The mower's rear console holds the screen and switches. Its upright front wall has a service opening 296 mm wide and 120 mm high with 12 mm corner radii. Please design the cover.

Measured from the opening's centre, the wall has M4 nuts set flush at x = ±160, y = ±50. The hood's end wall stands 22 mm in front, so the cover is reached only with the hood off, and it sees drips and blown damp but no direct spray.

There is no load apart from handling and vibration. It comes off a few times in the machine's life, for work on plugs and switch nuts. One per machine, 400 a year.

With no load and a flat wall behind it, a flat plate is enough. I use 1.5 mm 5052 aluminium: it does not rust if the paint is scratched, and it lies well inside the 22 mm in front of the wall.

The plate is 340 x 140 mm. It laps the opening by 10 mm above and below, so drips run past the edge. At the sides it laps by 22 mm, because the nuts stand 12 mm outside the opening and the holes need metal round them; their centres are 10 mm from the plate's edge.

Four 4.5 mm holes match the M4 nuts with room for hole tolerances. Corners have an 8 mm radius for handling. It is laser cut and powder coated, with no bends.

CAD program (CadQuery, mm):

```python
"""Hatch cover."""

import cadquery as cq

CLEAR = {3: 3.4, 4: 4.5, 5: 5.5, 6: 6.6, 8: 9, 10: 11, 12: 13}  # clearance holes
SKIN = 1.5
HATCH_SCREWS = [(x, y) for x in (-160, 160) for y in (-50, 50)]

result = (
    cq.Workplane("XY")
    .rect(340, 140)
    .extrude(SKIN)
    .edges("|Z")
    .fillet(8)
    .cut(cq.Workplane("XY").pushPoints(HATCH_SCREWS).circle(CLEAR[4] / 2).extrude(SKIN))
)
```
